The underside of an indoor toy quadcopter's body carries the cell, guides four arms that swing 110° anticlockwise by hand, clicks them home and stops them against a 0.34 N m twist; 100,000 are needed a year. From the ground under the body's centre, camera toward -y, the body's upper half meets it at z 17.4 and sends 2.9 mm pivot posts down to z 14.5 at x and y ±18, each taking a 1.4 mm screw. Each arm's hub, 4.8 mm in radius above z 14.3 and hollow to 3.8 mm in radius up to z 15.2, has a 3.6 mm beam, a ridge 5.8 mm out over the next 30°, cams cresting at 5.25 and 5.15 mm and two 0.5 mm leads inward; inside lie a 20 × 28 × 6 mm cell, a circuit board at z 16.1 with lamps at x ±8.8 along its front and rear edges, a 6 mm camera at z 17.4 and, in reach from -x, a charging plug and a slide switch.

Tray, stops and springs can be one piece if the plastic is both stiff and elastic, so it is moulded in ABS and parted at the seam. The belly has a 1.1 mm floor with vents and 1.15 mm sides.

Under each hub a lug leaves 0.1 mm of air. A cup in it holds the post's tip, and the screw's head is sunk below.

A band 1.3 mm thick wraps the hub. Its root stops the beam: 0.34 N m at 6.15 mm is 55 N, so the foot is as deep as the lug and runs on under the beam. The band's free 86° is the click spring. Its pawl stands 4.75 mm from the pivot and rides 0.5 mm over the higher cam, a strain of 1.5 × 1.3 × 0.5 / 8.5² = 1.35 %. A notch under the pawl lets the mould form it without a side core. A nib stops the ridge when the arm is folded. The leads leave through a trough and gutter.

The model, in CadQuery:

```python
"""Lower shell."""

import math
import cadquery as cq

WALL = 1.0
DRAFT = 1.0
SLIGHT_DRAFT = 0.6
SHUT_OFF = 4  # the angle at which a mould's steel shuts on steel
INSIDE_R = 0.4
PIVOT_XY = 18.0
PIVOT_R = PIVOT_XY * math.sqrt(2)
FOLD = 110
CORNERS = {"front left": 225, "front right": 315, "rear right": 45, "rear left": 135}
SEAM_Z = 17.4
WAIST_X, WAIST_Y = 15.2, 15.9
WAIST_Z0 = 14.2
ROOF_NOTCH = (8.6, 0)
BELLY_W, BELLY_L, BELLY_Z0, BELLY_R = 23.6, 31.4, 4.7, 1.3
BELLY_EDGE = 0.7
BELLY_FLOOR, BELLY_WALL = 1.1, 1.15
WEB_W = 8.0
LUG_R, LUG_Z0 = 5.4, 12.5
CAP_Z0 = 22.2
SOCKET_R = 5.0  # the room in which a hub turns
BAND_R, BAND_Z0, BAND_Z1, BAND_STEP = 6.8, 15.1, 18.6, 0.15
DOG_ANGLE = 30
NIB_SPAN = 12
NOSE_W = 8.6
NOSE_Y = -16.4
NOSE_Z0 = 13.2
BEZEL_D, BEZEL_Y = 7.2, -17.1
LENS_D, LENS_Y = 5.0, -17.3
LENS_PLAY = 0.2
PORT_X, PORT_W, PORT_NOTCH = -16.0, 5.4, 1.4
SILL_W, SILL_Z0 = 12.4, 12.7
LAMP_X, LAMP_WINDOW_W = 8.8, 2.4
LAMP_WINDOW_Z1 = 16.2  # as high as the lamp behind it
POST_D = 3.1
CUP_PLAY = 0.1
SCREW_HEAD_D = 2.7
SCREW_HEAD_H = 1.16
POST_Z0, CUP_Z1, HUB_PLAY = 14.5, 15.0, 0.1
SCREW_HOLE_D, SCREW_SINK_D, SCREW_Z = 1.7, 3.0, 13.7
GUTTER_W, CUP_R = 3.4, 2.6
BAND_IN_R, BAND_TIP, BAND_ROOT, BAND_END, BAND_TOE = 5.5, 229, 315, 355, 370
NIB_Z0, BAND_FOOT_Z1, BAND_ROOT_R = 12.9, 14.9, 1.2
PAWL_ANGLE, PAWL_AT, PAWL_R, PAWL_LEAD_IN = 236, 5.35, 0.6, 0.6
HUB_R = 4.8
ARM_Z0 = WAIST_Z0 + HUB_PLAY
ARM_SEAM_Z = 18.4
BEAM_W = 3.6
BAND_TOE_Z1 = ARM_Z0 - INSIDE_R  # under the beam
BOARD_Z0 = 16.1
BOSS_X, BOSS_Y = 12.4, 8.6
BOARD_SCREWS = [(s * BOSS_X, s * BOSS_Y) for s in (-1, 1)]
VENT_W, VENT_PITCH, VENTS, VENT_Y = 1.2, 3.0, 5, (11.0, 13.8)
BELLY_VENT_X, BELLY_VENT_L, BELLY_VENT_PITCH = 8.8, 5.0, 7.0
SIDE_VENT_X, SIDE_VENT_L = 13.0, 7.0
REAR_SLOTS = [k * LAMP_X / 2 for k in range(-2, 3)]
CAMERA_W = 6.0
CAMERA_Y = NOSE_Y + WALL + 0.5
CAMERA_PLAY = 0.1


def polar(radius, angle):
    return radius * math.cos(math.radians(angle)), radius * math.sin(math.radians(angle))


def lean(height, draft=DRAFT):
    """How far a drafted wall leans over that height."""
    return height * math.tan(math.radians(draft))


def level(z):
    return cq.Workplane("XY", origin=(0, 0, z))


def front_plane(y):
    """Workplane across y, on which the local axes are x and z; it faces -y."""
    return cq.Workplane("XZ", origin=(0, y, 0))


def pivots():
    """The four pivots, each with its x along the open arm."""
    return cq.Workplane("XY").pushPoints(
        [
            cq.Location((0, 0, 0), (0, 0, 1), angle) * cq.Location((PIVOT_R, 0, 0))
            for angle in CORNERS.values()
        ]
    )


def copies(body, places):
    """The body at each of the places."""
    return places.eachpoint(lambda loc: body.val().moved(loc))


def drafted(plan, z0, z1, draft=DRAFT):
    """The plan at its full size at z0, tapering up or down toward z1."""
    body = level(z0).placeSketch(plan).extrude(abs(z1 - z0), taper=draft)
    if z1 < z0:
        body = body.mirror("XY", (0, 0, z0))
    return body


def waist(z, inset=0.0):
    """The body's sides from the seam to z: a square from pivot to pivot, drawn in between them."""
    # Two crossed parallelograms, each from one pivot to the opposite one
    a, b = 1 - WAIST_X / PIVOT_XY, 1 - WAIST_Y / PIVOT_XY
    x, y = WAIST_X - inset * math.hypot(1, a), WAIST_Y - inset * math.hypot(1, b)
    corners = [
        ((s * x + a * t * y) / (1 - a * b), (t * y + b * s * x) / (1 - a * b))
        for s, t in ((1, 1), (-1, 1), (-1, -1), (1, -1))
    ]
    body = drafted(cq.Sketch().polygon(corners + corners[:1]), SEAM_Z, z)
    return body.union(body.mirror("YZ"))


def block(x0, x1, y0, y1, z0, z1, draft=DRAFT, radius=0.0):
    """A block that has its full size at z0 and tapers toward z1."""
    plan = cq.Sketch().push([((x0 + x1) / 2, (y0 + y1) / 2)]).rect(x1 - x0, y1 - y0).reset()
    if radius:
        plan = plan.vertices().fillet(radius).reset()
    return drafted(plan, z0, z1, draft)


def drum(radius, z0, z1, draft=DRAFT):
    """A cylinder about z that has its full radius at z0 and tapers toward z1."""
    return (
        cq.Workplane("XZ")
        .polyline([(0, z0), (radius, z0), (radius - lean(abs(z1 - z0), draft), z1), (0, z1)])
        .close()
        .revolve(360, (0, 0), (0, 1))
    )


def rounded(solid):
    """The solid with the edges of its bottom face rounded: a room's inside corners."""
    return solid.faces("<Z").edges().fillet(INSIDE_R)


def bezel():
    """The half of the ring round the lens that lies below the seam."""
    return (
        front_plane(NOSE_Y + WALL / 2)
        .moveTo(0, SEAM_Z)
        .circle(BEZEL_D / 2)
        .extrude(NOSE_Y + WALL / 2 - BEZEL_Y)
        .faces("<Y")
        .edges()
        .chamfer(0.25)
        .cut(level(SEAM_Z).rect(2 * PIVOT_R, 2 * PIVOT_R).extrude(BEZEL_D))
    )


def lens_hole():
    return (
        front_plane(CAMERA_Y + 0.1)
        .moveTo(0, SEAM_Z)
        .circle((LENS_D + LENS_PLAY) / 2)
        .extrude(CAMERA_Y - LENS_Y + 0.5)
    )


def port_notch(z):
    """The port's window, open up or down to z, so that two fingernails reach the charging plug."""
    return block(PORT_X - 1, PORT_X + PORT_NOTCH, -PORT_W / 2, PORT_W / 2, SEAM_Z, z)


def post_radius(z):
    return POST_D / 2 - lean(CAP_Z0 - z, SLIGHT_DRAFT)


def tray(inset=0.0):
    """The waist below the seam, which is deeper along the two webs that carry the lugs."""
    web = block(-PIVOT_R, PIVOT_R, inset - WEB_W / 2, WEB_W / 2 - inset, WAIST_Z0 + inset, LUG_Z0 + inset)
    return (
        block(-PIVOT_R, PIVOT_R, -PIVOT_R, PIVOT_R, SEAM_Z, WAIST_Z0 + inset, 0)
        .union(web.rotate((0, 0, 0), (0, 0, 1), 45))
        .union(web.rotate((0, 0, 0), (0, 0, 1), 135))
        .intersect(waist(LUG_Z0 + inset, inset))
    )


def lower_skin():
    """The lower shell as one solid, without its lugs."""
    return (
        block(-BELLY_W / 2, BELLY_W / 2, -BELLY_L / 2, BELLY_L / 2, WAIST_Z0, BELLY_Z0, SLIGHT_DRAFT, BELLY_R)
        .faces("<Z")
        .edges()
        .fillet(BELLY_EDGE)
        .union(tray())
        .union(block(-NOSE_W / 2, NOSE_W / 2, NOSE_Y, -ROOF_NOTCH[0], SEAM_Z, NOSE_Z0))
        .union(bezel())
        .union(block(PORT_X, -ROOF_NOTCH[0], -SILL_W / 2, SILL_W / 2, SEAM_Z, SILL_Z0))
    )


def lower_room():
    half = CAMERA_W / 2 + 2 * CAMERA_PLAY
    x, y = BELLY_W / 2 - BELLY_WALL, BELLY_L / 2 - BELLY_WALL
    room = (
        tray(WALL)
        .cut(copies(drum(BAND_R + 0.1, LUG_Z0, SEAM_Z + 1, SLIGHT_DRAFT), pivots()))
        .union(rounded(block(-x, x, -y, y, WAIST_Z0 + WALL, BELLY_Z0 + BELLY_FLOOR, SLIGHT_DRAFT, BELLY_R - 0.6)))
        .union(block(-half, half, CAMERA_Y - CAMERA_PLAY, -ROOF_NOTCH[0], SEAM_Z, SEAM_Z - CAMERA_W / 2 - CAMERA_PLAY))
        .union(block(PORT_X + WALL, -ROOF_NOTCH[0], WALL - SILL_W / 2, SILL_W / 2 - WALL, SEAM_Z, SILL_Z0 + WALL))
    )
    # Room behind the front lamps' windows, and for the heads of the board's screws
    lamp = block(-LAMP_WINDOW_W / 2, LAMP_WINDOW_W / 2, -0.16, WALL, SEAM_Z, WAIST_Z0 + WALL, 0)
    head = drum(SCREW_HEAD_D / 2 + 0.25, SEAM_Z, BOARD_Z0 - SCREW_HEAD_H - 0.15)
    lamps = [(-LAMP_X, -BELLY_L / 2), (LAMP_X, -BELLY_L / 2)]
    return room.union(copies(lamp, cq.Workplane("XY").pushPoints(lamps))).union(
        copies(head, cq.Workplane("XY").pushPoints(BOARD_SCREWS))
    )


def band_plan(start, end, inside=HUB_R, outside=BAND_R):
    """A part of the wall round a hub, between two angles."""
    middle = (start + end) / 2
    return (
        cq.Sketch()
        .arc(polar(outside, start), polar(outside, middle), polar(outside, end))
        .segment(polar(outside, end), polar(inside, end))
        .arc(polar(inside, end), polar(inside, middle), polar(inside, start))
        .segment(polar(inside, start), polar(outside, start))
        .assemble()
    )


def beam_way():
    """The room of the open arm's beam. Its side is the stop's face, which leans as the beam does and has a round root just under it."""
    side = BEAM_W / 2 + lean(BAND_Z1 - ARM_SEAM_Z, SLIGHT_DRAFT)
    return rounded(block(HUB_R - INSIDE_R, BAND_R + WALL, -side, side, BAND_Z1, BAND_TOE_Z1, SLIGHT_DRAFT))


def pivot_lug():
    """A lug with the band that wraps the hub. The band's root stops the open arm, the nib the dog of the folded one."""
    # The band is the detent's spring: it stands on the lug beside the beam and is free toward the body
    # Its foot is as deep as the lug and runs on under the beam as a toe, which holds it when the arm is forced on its stop
    root = (*polar(BAND_IN_R + WALL / 2, BAND_ROOT), BAND_Z0)
    band = (
        drafted(band_plan(BAND_ROOT, BAND_TOE, BAND_IN_R), SEAM_Z, LUG_Z0, SLIGHT_DRAFT)
        .union(drafted(band_plan(BAND_TIP, BAND_END, BAND_IN_R), SEAM_Z, BAND_Z0, SLIGHT_DRAFT))
        .edges(cq.selectors.NearestToPointSelector(root))
        .fillet(BAND_ROOT_R)
        .union(drafted(band_plan(BAND_TIP, BAND_END, outside=BAND_R - BAND_STEP), SEAM_Z, BAND_Z1, SLIGHT_DRAFT))
    )
    return (
        drum(LUG_R, WAIST_Z0, LUG_Z0)
        .faces("<Z")
        .edges()
        .fillet(0.4)
        .union(drum(CUP_R, LUG_Z0 + WALL, CUP_Z1))
        .union(band)
        .union(drafted(band_plan(BAND_ROOT, BAND_TOE, outside=BAND_R - WALL), SEAM_Z, LUG_Z0, SLIGHT_DRAFT))
        .cut(beam_way())
        .union(drafted(band_plan(FOLD + DOG_ANGLE, FOLD + DOG_ANGLE + NIB_SPAN), SEAM_Z, NIB_Z0, SLIGHT_DRAFT))
    )


def pawl():
    """The tooth at the band's tip. Its cone lets it ride onto the hub's cam as the shell is put on."""
    return (
        drum(PAWL_R, BAND_Z0, SEAM_Z - PAWL_LEAD_IN, 0)
        .union(drum(PAWL_R, SEAM_Z - PAWL_LEAD_IN, SEAM_Z, 30))
        .translate((*polar(PAWL_AT, PAWL_ANGLE), 0))
    )


def under_pawl(z):
    """The notch in the lug's rim through which the mould reaches the pawl's underside, up to z."""
    return block(
        PAWL_AT - PAWL_R - 0.2, BAND_R, -PAWL_R - 0.2, PAWL_R + 0.2, LUG_Z0, z, SHUT_OFF
    ).rotate((0, 0, 0), (0, 0, 1), PAWL_ANGLE)


def pivot_hollow():
    """What is cut from the lower shell at a pivot."""
    hollow = (
        drum(SOCKET_R, BAND_FOOT_Z1, WAIST_Z0, SLIGHT_DRAFT)
        .union(drum(BAND_IN_R + lean(BAND_Z1 - SEAM_Z, SLIGHT_DRAFT), BAND_Z1, BAND_FOOT_Z1, SLIGHT_DRAFT))
        .union(under_pawl(BAND_FOOT_Z1))
    )
    # The motor's leads come down into a trough and leave under the hub by a gutter
    hollow = hollow.union(
        level(LUG_Z0 + WALL).circle(HUB_R - WALL).extrude(WAIST_Z0 - LUG_Z0 - WALL)
    ).union(block(-BAND_R - 1, -CUP_R - 0.2, -GUTTER_W / 2, GUTTER_W / 2, SEAM_Z, LUG_Z0 + WALL))
    # A cup in the trough's middle holds the post's tip sideways, and hides the screw's head under it
    mouth = cq.Solid.makeCone(
        post_radius(CUP_Z1), post_radius(CUP_Z1) + 0.25, 0.15, cq.Vector(0, 0, CUP_Z1 - 0.15)
    )
    return (
        hollow.cut(drum(CUP_R, LUG_Z0 + WALL, CUP_Z1))
        .union(drum(post_radius(CUP_Z1) + CUP_PLAY / 2, CUP_Z1, POST_Z0, SLIGHT_DRAFT))
        .union(mouth)
        .union(level(LUG_Z0).circle(SCREW_HOLE_D / 2).extrude(POST_Z0 - LUG_Z0))
        .union(level(LUG_Z0).circle(SCREW_SINK_D / 2).extrude(SCREW_Z - LUG_Z0))
    )


def lamp_window(x):
    """A front lamp's window, cut up into the wall from under the waist."""
    return block(x - LAMP_WINDOW_W / 2, x + LAMP_WINDOW_W / 2, -PIVOT_XY, -BELLY_L / 2, WAIST_Z0, LAMP_WINDOW_Z1, SHUT_OFF)


def rear_slot(x):
    """The rear lamps shine through the outer slots; all let air in."""
    outside = WAIST_Y + (PIVOT_XY - WAIST_Y) * (abs(x) + LAMP_WINDOW_W) / PIVOT_XY + 0.1
    return block(x - LAMP_WINDOW_W / 2, x + LAMP_WINDOW_W / 2, BELLY_L / 2 - WALL, outside, SEAM_Z, WAIST_Z0 + WALL, SHUT_OFF)


def make_lower_shell():
    shell = (
        lower_skin()
        .union(copies(pivot_lug(), pivots()))
        .cut(lower_room())
        .cut(copies(pivot_hollow(), pivots()))
        .union(copies(pawl(), pivots()))
        .cut(lens_hole())
        .cut(port_notch(SILL_Z0))
    )
    for window in [lamp_window(x) for x in (-LAMP_X, LAMP_X)] + [rear_slot(x) for x in REAR_SLOTS]:
        shell = shell.cut(window)
    # Air passes from the belly's vents round the cell and the boards to the windows and the port
    floor = BELLY_Z0 + BELLY_FLOOR
    vent = block(-VENT_W / 2, VENT_W / 2, *VENT_Y, floor, BELLY_Z0, radius=INSIDE_R)
    belly_vent = block(-VENT_W / 2, VENT_W / 2, -BELLY_VENT_L / 2, BELLY_VENT_L / 2, floor, BELLY_Z0, radius=INSIDE_R)
    side_vent = block(
        SIDE_VENT_X - VENT_W / 2, SIDE_VENT_X + VENT_W / 2, -SIDE_VENT_L / 2, SIDE_VENT_L / 2,
        WAIST_Z0 + WALL, WAIST_Z0, radius=INSIDE_R,
    )
    return (
        shell.cut(copies(vent, cq.Workplane("XY").rarray(VENT_PITCH, 1, VENTS, 1)))
        .cut(copies(belly_vent, cq.Workplane("XY").rarray(2 * BELLY_VENT_X, BELLY_VENT_PITCH, 2, 3)))
        .cut(side_vent)
    )


result = make_lower_shell()
```
